The valves of an air-operated lifter sit in a sheet-metal box whose open front needs a cover that comes off for service. The front is 290 mm wide; from the bottom edge it rises upright for 177 mm, then leans back 15 degrees for another 127 mm. M4 threads wait behind it at the middle and 136 mm to each side, 9 mm from the bottom edge and 9 mm from the top one. The cover carries a vacuum gauge with a 50 mm threaded case, on the centreline 62 mm above the crease, and a rating plate centred 138 mm above the bottom edge, held by four 3 mm rivets at ±42 mm across and ±29 mm up. The shop is dusty; 200 a year.

One sheet with one crease closes both faces, so there is no seam at the bend for dust to enter, and the crease stiffens the panel. I use 1.5 mm DC01, laser-cut and bent by 15 degrees on a press brake; at 200 a year that needs no tooling of its own. Yellow powder coat covers it.

The sheet is as wide as the box, 290 mm. Six 4.5 mm holes take the M4 screws, with enough play for the bend's tolerance. The gauge passes through a 50.5 mm hole in the leaning face, which turns its dial up toward a standing operator; a ring nut can clamp it from behind. Four 3.3 mm holes take the rating plate's rivets. The upper pair lies 167 mm above the bottom edge, 10 mm below the crease, so they stay clear of the bend and the plate lies flat.

The model, in FreeCAD:

```python
"""Console cover."""

import math
import FreeCAD as App
import Part
from FreeCAD import Vector

CLEARANCE = {"M4": 4.5}
X = Vector(1, 0, 0)
Y = Vector(0, 1, 0)
SHEET_T = 1.5
SCREW_EDGE = 9
BOX_W = 290
BOX_H = 300
BOX_D = 140
CREASE, SLOPE = 177, 15
SLOPE_L = (BOX_H - CREASE) / math.cos(math.radians(SLOPE))
COVER_SCREW_XS = (-136, 0, 136)
GAUGE_UP = 62
GAUGE_HOLE = 50.5
RATING_PLATE = (94, 68)
RATING_PLATE_Z = 138
RIVET_HOLE = 3.3
RIVET_EDGE = 5
RIVET_XY = [(sx * (RATING_PLATE[0] / 2 - RIVET_EDGE), sy * (RATING_PLATE[1] / 2 - RIVET_EDGE)) for sx in (-1, 1) for sy in (-1, 1)]


def on_slope(up, out):
    """y and z on the console's leaning face, up from the crease and out from the shell."""
    a = math.radians(SLOPE)
    return -BOX_D + up * math.sin(a) - out * math.cos(a), CREASE + up * math.cos(a) + out * math.sin(a)


def on_bend(radius, angle):
    """A point of the section on the bend at the crease, whose inner radius is one thickness."""
    a = math.radians(angle)
    y = -BOX_D + SHEET_T
    z = CREASE - SHEET_T * math.tan(math.radians(SLOPE / 2))
    return Vector(-BOX_W / 2, y - radius * math.cos(a), z + radius * math.sin(a))


def front_hole(diameter, x, z):
    """A cutter through the front face."""
    return Part.makeCylinder(diameter / 2, 2 * SHEET_T, Vector(x, -BOX_D - SHEET_T, z), Y)


def slope_hole(diameter, x, up):
    """A cutter square through the leaning face."""
    a = math.radians(SLOPE)
    return Part.makeCylinder(diameter / 2, 2 * SHEET_T, Vector(x, *on_slope(up, SHEET_T)), Vector(0, math.cos(a), -math.sin(a)))


# section of the bent sheet
r_in, r_out = SHEET_T, 2 * SHEET_T
foot_out = Vector(-BOX_W / 2, -BOX_D - SHEET_T, 0)
foot_in = Vector(-BOX_W / 2, -BOX_D, 0)
top_out = Vector(-BOX_W / 2, *on_slope(SLOPE_L, SHEET_T))
top_in = Vector(-BOX_W / 2, *on_slope(SLOPE_L, 0))
section = Part.Wire([
    Part.LineSegment(foot_out, on_bend(r_out, 0)).toShape(),
    Part.Arc(on_bend(r_out, 0), on_bend(r_out, SLOPE / 2), on_bend(r_out, SLOPE)).toShape(),
    Part.LineSegment(on_bend(r_out, SLOPE), top_out).toShape(),
    Part.LineSegment(top_out, top_in).toShape(),
    Part.LineSegment(top_in, on_bend(r_in, SLOPE)).toShape(),
    Part.Arc(on_bend(r_in, SLOPE), on_bend(r_in, SLOPE / 2), on_bend(r_in, 0)).toShape(),
    Part.LineSegment(on_bend(r_in, 0), foot_in).toShape(),
    Part.LineSegment(foot_in, foot_out).toShape(),
])
cover = Part.Face(section).extrude(X * BOX_W)

holes = [front_hole(CLEARANCE["M4"], x, SCREW_EDGE) for x in COVER_SCREW_XS]
holes += [slope_hole(CLEARANCE["M4"], x, SLOPE_L - SCREW_EDGE) for x in COVER_SCREW_XS]
holes.append(slope_hole(GAUGE_HOLE, 0, GAUGE_UP))
holes += [front_hole(RIVET_HOLE, x, RATING_PLATE_Z + y) for x, y in RIVET_XY]

result = cover.cut(holes)
Part.show(result)
```
